When a welding torch is changed, this cap comes off its clamp and the torch lifts out. Origin: on the torch's axis, mid-clamp; z along the torch, x toward the cap.

The torch body is 32 mm across, in an insulating plastic housing. Its collar begins at z = −26 and its nut, 48 mm across, at z = 26.5. The fixed half of the clamp ends at x = −0.75, reaches y = ±26, and has four M4 threads, 9.5 deep, at y = ±20, z = ±11. A pin in that half already sets the torch's depth and roll, so the cap only has to press.

The torch weighs 1 kg. The clamp works close to the arc, among spatter, and may be knocked against the work. Use M4 × 16 screws, reached from the +x side. The yearly number is 500.

The cap only presses, so a plain block with half a bore will do. It is milled from 6061-T6 flat bar in three set-ups, then tumbled and painted.

It is 52 mm long, filling the space between collar and nut. That spreads the pressure over the plastic housing.

Its lower faces are at x = 0.75. With the fixed half at −0.75 this leaves a 1.5 mm gap, so all the screw force goes into the torch.

Over the torch the metal is 9 mm thick. The corners are cut off at 45°, leaving a flat 20 mm wide, which saves weight and leaves less to catch on the work.

The screw heads sit at x = 8 in 8 mm counterbores, almost wholly below the sloping sides, which shields them from knocks. From that seat a 16 mm screw reaches x = −8, which gives 7.25 mm of thread in the fixed half.

The model, in build123d:

```python
"""Clamp cap."""

import math
from collections import namedtuple
from build123d import *

CLEARANCE = {2.5: 2.9, 3: 3.4, 4: 4.5, 5: 5.5, 6: 6.6, 8: 9}
COUNTERBORE = {2.5: 5, 3: 6, 4: 8, 5: 9.5, 6: 11, 8: 15}
CLAMP_L, CLAMP_HALF, CLAMP_TOP, CLAMP_FLAT, CLAMP_SIDE, CLAMP_GAP = 52, 26, 25, 10, 9, 1.5
CLAMP_SCREW_Y, CLAMP_SCREW_Z, CLAMP_SEAT = 20, 11, 8
TORCH_D = 32
Drill = namedtuple("Drill", "d depth tap tap_depth cbore cbore_depth sink reamed through", defaults=(0, 0, 0, 0, 0, False, False))


def screw_hole(size, depth, head_depth=0):
    return Drill(CLEARANCE[size], depth, cbore=COUNTERBORE[size] if head_depth else 0, cbore_depth=head_depth, through=True)


def half_section(points):
    """A face in the XZ plane through (radius, z) corners; a third number chamfers that corner."""
    return Face(Wire.make_polygon([(r, 0, z) for r, z in chamfered(points)]))


def chamfered(points):
    corners = []
    for before, (r, z, *size), after in zip([points[-1], *points], points, [*points[1:], points[0]]):
        for other in (before, after) if size else ():
            share = size[0] / math.hypot(other[0] - r, other[1] - z)
            corners.append((r + (other[0] - r) * share, z + (other[1] - z) * share))
        if not size:
            corners.append((r, z))
    return corners


class Drilled(BasePartObject):
    """A hole from z = 0 downward, with its thread, counterbore or countersink, and the drill's point."""

    def __init__(self, hole, above=0.5):
        r, end = hole.d / 2, -hole.depth - hole.through * 0.5
        if hole.cbore:
            wall = [(hole.cbore / 2, above), (hole.cbore / 2, -hole.cbore_depth), (r, -hole.cbore_depth), (r, end)]
        elif hole.sink:
            above = 1.02  # a countersink's cone runs on this far above the face
            wall = [(hole.sink / 2 + above, above), (r, r - hole.sink / 2), (r, end)]
        elif hole.tap and not hole.through:
            wall = [(hole.tap / 2, above), (hole.tap / 2, -hole.tap_depth), (r, -hole.tap_depth), (r, end)]
        else:
            wall = [((hole.tap or hole.d) / 2, above), ((hole.tap or hole.d) / 2, end)]
        point = end if hole.through else end - r * math.tan(math.radians(31))
        super().__init__(Solid.revolve(half_section([(0, above), *wall, (0, point)]), 360, Axis.Z), mode=Mode.SUBTRACT)


def drill(holes):
    """Cuts each (places, hole) of a piece's hole table."""
    for places, hole in holes:
        with Locations(*places):
            Drilled(hole)


def clamp_screw_places(x):
    return [Pos(x, y, z) * Rot(0, 90, 0) for y in (-CLAMP_SCREW_Y, CLAMP_SCREW_Y) for z in (-CLAMP_SCREW_Z, CLAMP_SCREW_Z)]


def clamp_cap_section():
    half = [(CLAMP_GAP / 2, -CLAMP_HALF), (CLAMP_SIDE, -CLAMP_HALF), (CLAMP_TOP, -CLAMP_FLAT)]
    return [*half, *[(x, -y) for x, y in half[::-1]]]


def clamp_cap_holes():
    return [(clamp_screw_places(CLAMP_TOP), screw_hole(4, CLAMP_TOP - CLAMP_GAP / 2, CLAMP_TOP - CLAMP_SEAT))]


def point(place):
    return [round(v, 3) for v in place.position]


with BuildPart() as cap:
    with BuildSketch():
        Polygon(clamp_cap_section(), align=None)
        Circle(TORCH_D / 2, mode=Mode.SUBTRACT)
    extrude(amount=CLAMP_L / 2, both=True)
    drill(clamp_cap_holes())

result = cap.part
```
